Design the fixed stop that ends a leg joint's swing; forty are needed a year. It stands on a frame plate, beside a gear case of 70 mm diameter centred on the joint's axis. The plate has a 5.5 mm hole, 41 mm from the axis, with a seat 10.1 mm wide and 2 mm deep. At the bent end of the swing, a window through the plate begins 6.6 mm from that hole's centre, on the side away from the buffers. Two rubber buffers, 10 mm in diameter, come round on an arm and strike it from one side or the other. Their centres are 42 mm from the axis, 6.5 and 18.5 mm above the plate. At first touch their faces stand at 22 degrees to the post's own radial centreline, 10 mm beside it. The pair pushes with up to 2.1 kN. A turning rim passes 24.5 mm above the plate, and the cover's inner radius is 48.5 mm.

The buffers should land flat, or they shear and wear at one edge. So both flanks are planes at 22 degrees to the post's centreline, 20 mm apart where the buffers meet them, and the post works from either side.

The push acts on average 12.5 mm above the plate: 2.1 kN x 12.5 mm = 26 N m of tipping. The foot bears about 10 mm from the screw, which then pulls with some 2.6 kN, easy for an M5. At the bent end the plate's window cuts under the foot's loaded side. Reckoned only to the window's rim, the pull is 26 N m / 6.6 mm, some 4 kN, which an M5 still holds. Its thread is 12 mm deep in the aluminium.

A 10 mm spigot, 1.8 mm high, takes the side load in the plate's seat, so the screw isn't sheared. One screw alone would let the post turn. Its inner face is therefore hollowed to 35.2 mm radius, and the gear case, 0.2 mm away, stops it.

It is 23.5 mm tall, 1 mm under the turning rim, and covers both buffers in full. I mill it from 6061-T6.

The part in build123d (millimetres):

```python
"""Stop post. The origin is the spigot's centre, level with the plate's face; the post stands toward -z, and the joint's axis is at x = 41.
The dog is the piece of the arm that carries the buffers; the post's flanks are like its own."""

import math
from build123d import *

PITCH = {2.5: 0.45, 3: 0.5, 4: 0.7, 5: 0.8, 6: 1.0}
LEAD = 0.5  # lead-in of bores and spigots


def polar(radius, angle, x=0):
    return x + radius * math.cos(math.radians(angle)), radius * math.sin(math.radians(angle))


GEAR_D = 70
OUTPUT_Z = -26
DOG_REACH = (37, 47)
DOG_W = 20
BUFFER_D = 10
BUFFER_L = 12
BUFFER_R = sum(DOG_REACH) / 2
STOP_D = 10
STOP_R = 41
STOP_SPIGOT = 1.8
STOP_TIP = -23.5
STOP_THREAD = 12
STOP_HOLLOW = GEAR_D / 2 + 0.2  # the gear's case keeps it from turning
DOG_HALF, BUFFER_SPAN = (math.degrees(math.asin(chord / 2 / BUFFER_R)) for chord in (DOG_W, BUFFER_L))
DOG_FLANK = DOG_HALF + BUFFER_SPAN
DOG_FLANKS = [(Vector(polar(BUFFER_R, 180 - s * DOG_HALF)), Vector(polar(1, s * (90 - DOG_FLANK)))) for s in (1, -1)]  # each flank's middle, and the way to its post
ON = (Align.CENTER, Align.CENTER, Align.MIN)


def level(z):
    return Plane.XY.offset(z)


def outline(corners, plane=Plane.XY):
    """A sketch through corners (x, y) or (x, y, radius)."""
    if sum(a[0] * b[1] - a[1] * b[0] for a, b in zip(corners, [*corners[1:], corners[0]])) < 0:
        corners = corners[::-1]
    with BuildSketch(plane) as sketch:
        Polygon(*(c[:2] for c in corners), align=None)
        for x, y, radius in (c for c in corners if len(c) > 2 and c[2]):
            fillet(sketch.vertices().sort_by_distance((x, y, 0))[0], radius)
    return sketch.sketch


def cross_hole(at, along, d, depth):
    with Locations(Plane(at, z_dir=along)):
        Cylinder(d / 2, depth, align=ON, mode=Mode.SUBTRACT)


def blind_thread(at, along, size, depth):
    """A tapped hole whose drill goes three pitches further."""
    cross_hole(at, along, size, depth)
    cross_hole(at, along, size - PITCH[size], depth + 3 * PITCH[size])


def dog_outline(inner=DOG_REACH[0], plane=level(OUTPUT_Z)):
    """A piece of a ring, whose flanks are square to the buffers."""
    flanks = outline([tuple(at + Vector(-out.Y, out.X) * reach)[:2] for at, out in DOG_FLANKS for reach in (BUFFER_D, -BUFFER_D)])
    with BuildSketch(plane) as sketch:
        Circle(DOG_REACH[1])
        Circle(inner, mode=Mode.SUBTRACT)
        add(flanks, mode=Mode.INTERSECT)
    return sketch.sketch


def stop_outline():
    """Like the dog's, about the post's spigot."""
    return dog_outline(STOP_HOLLOW, Plane.XY.shift_origin((STOP_R, 0, 0)))


with BuildPart() as post:
    extrude(stop_outline(), STOP_TIP)
    Cylinder(STOP_D / 2, STOP_SPIGOT, align=ON)
    chamfer(post.edges().sort_by(Axis.Z)[-1], LEAD)
    blind_thread((0, 0, STOP_SPIGOT), (0, 0, -1), 5, STOP_THREAD)

result = post.part
```
